A rover's leg needs a strut between its shoulder fitting and its wheel hub fitting. Counted from the shoulder's axis, the joint faces lie at 34 and 206.5 mm. The fittings will be turned to suit the strut, in the same metal, and are to be joined to it permanently. A 3 mm drive shaft spins along the centre line and must not touch. With the shoulder at its peak torque and the load at the wheel, the shoulder end sees 13 N m of bending together with 2.4 N m of twist. The leg works in dry abrasive dust and should be light. Eight are needed a year.

The shaft runs down the middle, so the strut is a tube, and a permanent joint suggests a butt weld. Bending at the shoulder end decides the size. A tube 10 mm outside and 6 mm inside has a section modulus of 85 mm³: 13 N m gives 152 MPa, and the twist adds 14 MPa of shear.

Grade 2 titanium yields at 275 MPa and keeps that strength at the weld. Heat-treated aluminium would soften there to less than the load needs. Stainless would hold, but the tube would weigh about 69 g against 39 g.

With a 1 mm wall the stress would be 224 MPa, too near the yield, so I keep 2 mm. The bore still clears the shaft by 1.5 mm all round. Drawn tube comes in this size and only has to be sawn a little long, faced square to 172.5 mm in the lathe and deburred, so that the ends meet the fittings without a gap for the weld.

The model, in CadQuery:

```python
"""Leg tube, along x. Its shoulder end is x = 0, which lies 34 mm from the shoulder's axis."""

import cadquery as cq

SHIM = 0.3  # chosen at assembly: in steps of 0.05 for a gear pair's backlash; to preload a bearing pair in steps of 0.01, 0.01 to 0.02 under the measured gap
END_FLOAT = 0.3  # behind a pinned hub
SIDE_FACE = 26
GEAR_SEAT = 4.5 + END_FLOAT  # the back of a pinion or coupling, in front of the motor unit's output bearing
MITRE_BACK = 9.7
MITRE_SEAT = MITRE_BACK + SHIM  # from the cones' apex to the bearing right behind each gear
LEG = 252
TUBE_D = 10
TUBE_WALL = 2  # 153 MPa at the shoulder's peak torque
TUBE_STOP = 24
HUB_FERRULE = SIDE_FACE - GEAR_SEAT + END_FLOAT
TUBE_L = LEG - MITRE_SEAT - HUB_FERRULE - 2 * TUBE_STOP

result = (
    cq.Workplane("YZ")
    .circle(TUBE_D / 2)
    .circle(TUBE_D / 2 - TUBE_WALL)
    .extrude(TUBE_L)
)
```
